Between a hot wafer chuck and its water-cooled base lies a disc that must slow the heat, yet let the chuck cool quickly. Datum: centre of the disc, in mm.

- Above: a Ø206 heater disc of 3 kW, up to 220 °C, under a chuck that stores 1.4 kJ/K. Below: a flat metal base at about 20 °C.
- The heater must be able to hold the chuck at 200 °C.
- With the heater off, the chuck must fall from 170 to 135 °C within 40 s.
- Pressure through the disc: 5 MPa, about once a minute. The wafer above must stay level.
- Passing through: three M5 screws on Ø116 from 0°, three Ø4 pins on Ø64 from −42°, a Ø6 stem at the centre, a Ø16 stub at (−78, 40) and a Ø8 stub at (−70, −24).
- Up to 5 of height.

Heat flow sets both material and thickness. Steel would pass far more than the heater can supply. At 3 thick, a plastic such as PEEK would pass too little to cool in time, and would creep when hot under 5 MPa.

Machinable glass ceramic conducts about 1.5 W/m K. At Ø206 and 3 thick that gives 1.5 × 0.033 / 0.003 = 16.5 W/K; with the contact faces I expect about 11. Holding 200 °C would then take 2 kW, and even 16.5 W/K would stay just under 3 kW. Cooling from 170 to 135 °C would take 1,400/11 × ln(150/115) = 34 s.

But glass ceramic can crack here. At 200 °C, 2 kW through 16.5 W/K put 120 K between the disc's faces. Pressed flat, its cold face is then pulled with 67,000 × 9.3e-6 × 120 / (2 × 0.71) = 53 MPa, and with up to twice that at the holes; it breaks at about 94 MPa. The disc is therefore made of fused quartz, which hardly grows with heat. It conducts 1.4 W/m K, which gives 15.4 W/K, or about 10.5 with the contact faces. Holding 200 °C then takes 1.9 kW, and cooling takes 1,400/10.5 × ln(150/115) = 35 s, to be tested. With 123 K between its faces, the cold one is pulled with only 72,000 × 0.55e-6 × 123 / (2 × 0.83) = 3 MPa, and with up to twice that at the holes; fused quartz breaks at about 50 MPa.

The disc is cut from a slab with diamond tools and lapped parallel, so that it loads evenly and keeps the wafer level. Screws, pins and stem pass through 6.6 holes, and the stubs through 17 and 9. All have clearance, because the hot parts grow and the brittle disc must not be pushed sideways.

The model, in build123d:

```python
"""Insulator."""

import math
from build123d import *

CHUCK_D = 206
CHUCK_PCD = 116
INSULATOR_T = 3                                 # of fused quartz: glass ceramic can crack between hot chuck and cold base
LIFT_PIN_PCD = 64
LIFT_PIN_TURN = 20
HEATER_STUB = (-78, 40)
HEATER_STUB_D = 16
SENSOR_STUB = (-70, -24)
SENSOR_STUB_D = 8
LOAD_BEARING = -62
CLEAR = {3: 3.4, 4: 4.5, 5: 5.5, 6: 6.6, 8: 9, 10: 11, 12: 13.5, 36: 37}
X, Y, Z = Vector(1, 0, 0), Vector(0, 1, 0), Vector(0, 0, 1)
ADD, CUT = Mode.ADD, Mode.SUBTRACT
MIDDLE = [(0, 0)]


def polar(radius, angle, at=(0, 0)):
    return at[0] + radius * math.cos(math.radians(angle)), at[1] + radius * math.sin(math.radians(angle))


def bolt_circle(d, count=4, start=45, at=(0, 0)):
    return [polar(d / 2, start + 360 * k / count, at) for k in range(count)]


def across(axis, at):
    return {"x": Plane.YZ.offset(at), "y": Plane.XZ.offset(-at), "z": Plane.XY.offset(at)}[axis]


def pull(sketch, axis, span, mode):
    extrude(sketch.sketch, amount=abs(span[1] - span[0]), dir={"x": X, "y": Y, "z": Z}[axis], mode=mode)


def bosses(axis, span, d, places=MIDDLE, bore=0, mode=ADD):
    with BuildSketch(across(axis, min(span))) as sketch:
        with Locations(*places):
            Circle(d / 2)
            if bore:
                Circle(bore / 2, mode=CUT)
    pull(sketch, axis, span, mode)


def holes(axis, span, d, places=MIDDLE):
    bosses(axis, span, d, places, mode=CUT)


def lift_pins():
    return bolt_circle(LIFT_PIN_PCD, 3, LOAD_BEARING + LIFT_PIN_TURN)


def chuck_screws():
    return bolt_circle(CHUCK_PCD, 3, 0)


def chuck_layer(thickness):
    bosses("z", (0, thickness), CHUCK_D)
    holes("z", (0, thickness), CLEAR[6], [*chuck_screws(), *lift_pins(), *MIDDLE])


with BuildPart() as disc:
    chuck_layer(INSULATOR_T)
    holes("z", (0, INSULATOR_T), HEATER_STUB_D + 1, [HEATER_STUB])
    holes("z", (0, INSULATOR_T), SENSOR_STUB_D + 1, [SENSOR_STUB])

result = disc.part
```
